The underside of an amplifier cabinet is a pine board 600 mm wide, 250 mm deep and 18 mm thick, with its outer edges rounded to 12 mm. It needs a skin to match the rest of the cabinet, 150 a year. The skins of the two ends wrap round and stop 264 mm from the middle. A front panel stands on the board's inner face from the front edge to 14 mm back, and a rear panel covers the last 7 mm. Neither may show bare wood at its edge. At each rear corner an upright cleat is already in place: it starts 262 mm from the middle, stands 8 to 28 mm in from the rear edge, and ends 0.5 mm above the board. Rubber feet are screwed on later, through the skin.

One piece of 1 mm cloth is stretched over the board from front to back and glued. It turns round both rounded edges onto the inner face and runs 15 mm in. At the front that ends 1 mm behind the panel, and at the rear 8 mm inside it, so both raw edges are hidden. The rest of the inner face stays bare, since it hardly shows.

The rear turn-in has a notch 2 mm wide and 8 mm long at each end, starting at its raw edge, to clear the cleats. Without the notches its last 7 mm would run 1.4 mm under each cleat, and 1 mm cloth doesn't go into a 0.5 mm gap. They leave 0.6 mm free beside each cleat and 1 mm behind it. They are cut before gluing, and the rear panel hides them.

Sideways the cloth is trimmed 263.4 mm from the middle, which leaves a 0.6 mm seam to each end skin. A butt seam keeps the underside flat, where an overlap would make a ridge. There are no holes in it: the foot screws pierce the cloth as they go in.

CAD program (FreeCAD, mm):

```python
"""Bottom covering."""

import FreeCAD as App
import Part
from FreeCAD import Vector

DEPTH = 250
WALL = 18
EDGE_R = 12
CLOTH = 1
TURN_IN = 15
SEAM_X, SEAM_GAP = 264, 0.6
NOTCH_W, NOTCH_L = 2, 8  # clear the rear cleats


def board_blank(length, grow=0):
    """A shell board with its outer face up and rounded over; grow gives its size when covered."""
    board = Part.makeBox(
        length, DEPTH + 2 * grow, WALL + 2 * grow, Vector(-length / 2, -grow, -grow)
    )
    long_top_edges = [
        e for e in board.Edges if e.BoundBox.XLength > 1 and e.CenterOfMass.z > WALL / 2
    ]
    return board.makeFillet(EDGE_R + grow, long_top_edges)


bare_to = DEPTH - TURN_IN
length = 2 * (SEAM_X - SEAM_GAP)

opening = Part.makeBox(
    length, bare_to - TURN_IN, WALL, Vector(-length / 2, TURN_IN, -WALL / 2)
)

# Centred on the corners of the rear turn-in, so that a quarter of each box cuts
notches = [
    Part.makeBox(
        2 * NOTCH_W, 2 * NOTCH_L, WALL, Vector(x - NOTCH_W, bare_to - NOTCH_L, -WALL / 2)
    )
    for x in (-length / 2, length / 2)
]

result = board_blank(length, CLOTH).cut(board_blank(length)).cut(opening)
for notch in notches:
    result = result.cut(notch)
result = result.removeSplitter()

Part.show(result)
```
